- A tracked mower's side wall, 4 mm thick, carries a track on its outer face. This part stiffens the wall's rear against sideways bending.
- Load: across a 45° bank the lower track is pushed sideways with up to 900 N at ground level, shared between its front and rear.
- Datum: x forward, z up from the ground, y outward from the centreline.
- Wall: inner face at y 288. Its rear edge slopes from x −360 at z 235 down to the lower corner at x −285, z 118.
- Bulkhead across the machine: front face at x −352, joined to the wall between z 235 and z 326.
- The track's beam is fixed outside the wall; its top is at z 138 and ends at x −300.
- A deck moves up and down inside, edge at y 268, top never above z 245.
- Rain, soil, washing. 1,200 a year, half for each side.

The side load bends the wall about a fore-and-aft line, where 4 mm of plate is weak. A rib on edge helps most: a 60 mm strip of wall has a section modulus of 160 mm³ alone and about 420 mm³ with a rib 4 mm thick and 16 mm deep.

Sixteen millimetres is what the deck leaves, with 4 mm to spare. Above the raised deck there is more room, so the head widens to 42 mm and gives a long weld on the bulkhead. A 30 mm radius leads into the narrow part and avoids a notch.

The brace is 190 mm long. Set at 23° to the upright, it runs from the bulkhead at z 300 to the wall's lower rear corner, beside the end of the beam. It is flat S235, laser-cut without a bend and welded to wall and bulkhead. The same blank serves both sides.

The part in FreeCAD (millimetres):

```python
"""Wall brace. Runs down the wall's inner face from the bulkhead to the beam's rear end, and carries the track's side load on a bank.
Drawn flat: the origin is the upper end at the wall's face; x points inboard, y up along the brace and z through its thickness."""

import FreeCAD as App
import Part
from FreeCAD import Vector

WALL_T = 4
GUSSET_TOE = 5
BRACE_L = 190
BRACE_W = 16
BRACE_HEAD = (42, 48, 30)


def plate(*corners):
    """A polygon, WALL_T thick about z = 0; a third number rounds that corner."""
    points = [Vector(c[0], c[1], -WALL_T / 2) for c in corners]
    solid = Part.Face(Part.makePolygon(points + points[:1])).extrude(Vector(0, 0, WALL_T))
    for x, y, *radius in corners:
        if radius:
            edges = [e for e in solid.Edges if e.CenterOfMass.distanceToPoint(Vector(x, y, 0)) < 0.001]
            solid = solid.makeFillet(radius[0], edges)
    return solid


wide, deep, hollow = BRACE_HEAD
brace = plate((0, 0), (wide, 0), (wide, -GUSSET_TOE), (BRACE_W, -deep, hollow), (BRACE_W, -BRACE_L, BRACE_W / 2), (0, -BRACE_L))

result = brace
Part.show(result)
```
